- Turns a robot's swinging flipper, and forms the driven half of a slip clutch.
- Datum: the hub's inboard end, z outward.
- It rides on two 20 x 32 x 7 bearings, at z = 1.5 to 15.5.
- Chain sprocket, free to slip: z = 6 to 11, bore 58. A friction lining, 62 to 88 in diameter and 1.5 thick, lies on each side of it.
- Pressure plate: z = 0 to 4.5, bore 40. It moves outward by up to 0.8 mm as the linings wear. Six M4 screws on a 48 circle pull it, each through a spring stack 10 in diameter that starts at z = 15.4.
- Flipper plate: inner face at z = 29.2, pilot hole 37, six M5 screws on a 50 circle.
- A fixed cover with a 64 hole surrounds the hub at z = 18.3 to 20.8.
- Loads: the clutch slips at 120 N m; each spring pushes 750 N.
- Eight a year.

Bearings, clutch and flipper must share one axis, so I turn them all on one piece of 7075-T6 and only drill, counterbore and tap it on the mill.

From the inboard end it steps up. A 39.9 mm nose guides the pressure plate, a 57.9 mm journal centres the sprocket, and an 88 mm flange backs the outer lining at z = 12.5. The nose is 5.3 mm long, which gives the plate its 0.8 mm of wear. The flange is 2.5 mm thick at the rim and thickens inward to the 62 mm body, which passes the cover with 1 mm to spare all round.

The springs would need extra length outside the hub. I sink them in 10.4 mm pockets, turned 30 degrees from the flipper's screws, so both circles fit the same face with about 5 mm of metal between pocket and thread.

CAD program (CadQuery, mm):

```python
"""Flipper hub. Its flange is one face of the slip clutch, whose springs lie in it between the flipper's screws."""

import math
import cadquery as cq

PLATE = 4.76
PITCH = {2.5: 0.45, 3: 0.5, 4: 0.7, 5: 0.8}  # ISO metric coarse
CLEAR = {2.5: 2.9, 3: 3.4, 4: 4.5, 5: 5.5}  # ISO 273 medium
BEARINGS = {6004: (20, 42, 12, 27), 6804: (20, 32, 7, 23.8), 6903: (17, 30, 7, 21.2), 6001: (12, 28, 8, 17.1),
            6904: (20, 37, 9, 25), 6801: (12, 21, 5, 14.9), 688: (8, 16, 5, 10.6), 7001: (12, 28, 8, 17.1)}  # ISO 15: bore, outside, width; inner ring's outside
TIGHT = 0.015
LEAD_IN = 0.5
SIDE_W = 145
HOUSING_T = 9.5
RING_L = 5
OUTER_BEARING_W = SIDE_W - HOUSING_T
HUB_BEARING_W = OUTER_BEARING_W + BEARINGS[6004][2] + RING_L
TOOTH_T = 5
EAR_CHAIN_W = 157
HUB_W, HUB_D, HUB_PILOT, HUB_PCD = 151, 62, 37, 50
LINING, CLUTCH_SEAT, CLUTCH_NOSE, CLUTCH_PCD = (62, 88, 1.5), 58, 40, 48
CLUTCH_FLANGE_T, CLUTCH_RIM_T, CLUTCH_WEAR = 4.5, 2.5, 0.8
SPRING_STACK, SPRING_W = (4.2, 10, 4.78), 166.4  # DIN 2093, 10 x 4.2 x 0.5, three packs of three in series: 5.25 free, 4.5 flat
FLIPPER_W = 185


def polar(r, degrees):
    return r * math.cos(math.radians(degrees)), r * math.sin(math.radians(degrees))


def circle_of(pcd, count, start=0):
    return [polar(pcd / 2, start + 360 * k / count) for k in range(count)]


def section(*points):
    """Half a turned section from points (diameter, z) or (diameter, z, chamfer)."""
    flat, out = [cq.Vector(p[0] / 2, p[1]) for p in points], []
    for k, (point, here) in enumerate(zip(points, flat)):
        beside = (flat[k - 1], flat[(k + 1) % len(flat)])
        out += [here + (other - here).normalized() * point[2] for other in beside] if len(point) > 2 else [here]
    return out


def turned(*points):
    return cq.Workplane("XZ").polyline(section(*points)).close().revolve(360, (0, 0), (0, 1))


def seat_of(number):
    """Diameter and width of a bearing's seat."""
    return BEARINGS[number][1] - TIGHT, BEARINGS[number][2]


def tapped(body, places, screw, depth):
    """Blind threads, with the tapping drill's run-on."""
    return (
        body.pushPoints(places).hole(screw, depth)
        .pushPoints(places).hole(round(screw - PITCH[screw], 2), depth + 2 * PITCH[screw])
    )


HUB_SCREWS = circle_of(HUB_PCD, 6)
CLUTCH_SCREWS, CLUTCH_PLATE_T = circle_of(CLUTCH_PCD, 6, 30), EAR_CHAIN_W - LINING[2] - HUB_W

face, floor = FLIPPER_W - PLATE - HUB_W, HUB_BEARING_W - HUB_W
step, flange = CLUTCH_PLATE_T + CLUTCH_WEAR, CLUTCH_PLATE_T + 2 * LINING[2] + TOOTH_T
seat, width = seat_of(6804)
pilot, end, nose, journal = HUB_PILOT - 0.03, face + 3, CLUTCH_NOSE - 0.1, CLUTCH_SEAT - 0.1

hub = turned((0, 0), (nose, 0, LEAD_IN), (nose, step), (journal, step, LEAD_IN), (journal, flange), (LINING[1], flange), (LINING[1], flange + CLUTCH_RIM_T),
             (HUB_D, flange + CLUTCH_FLANGE_T), (HUB_D, face), (pilot, face), (pilot, end, 0.5), (0, end))
bore = turned((0, 0), (27, 0), (27, floor), (seat, floor), (seat, floor + 2 * width), (33, floor + 2 * width + 1), (33, end), (0, end))

hub = hub.cut(bore).copyWorkplane(cq.Workplane("XY", origin=(0, 0, face)))
hub = tapped(hub, HUB_SCREWS, 5, 13)
result = (
    hub.pushPoints(CLUTCH_SCREWS).hole(CLEAR[4])
    .pushPoints(CLUTCH_SCREWS).hole(SPRING_STACK[1] + 0.4, HUB_W + face - SPRING_W)
)
```
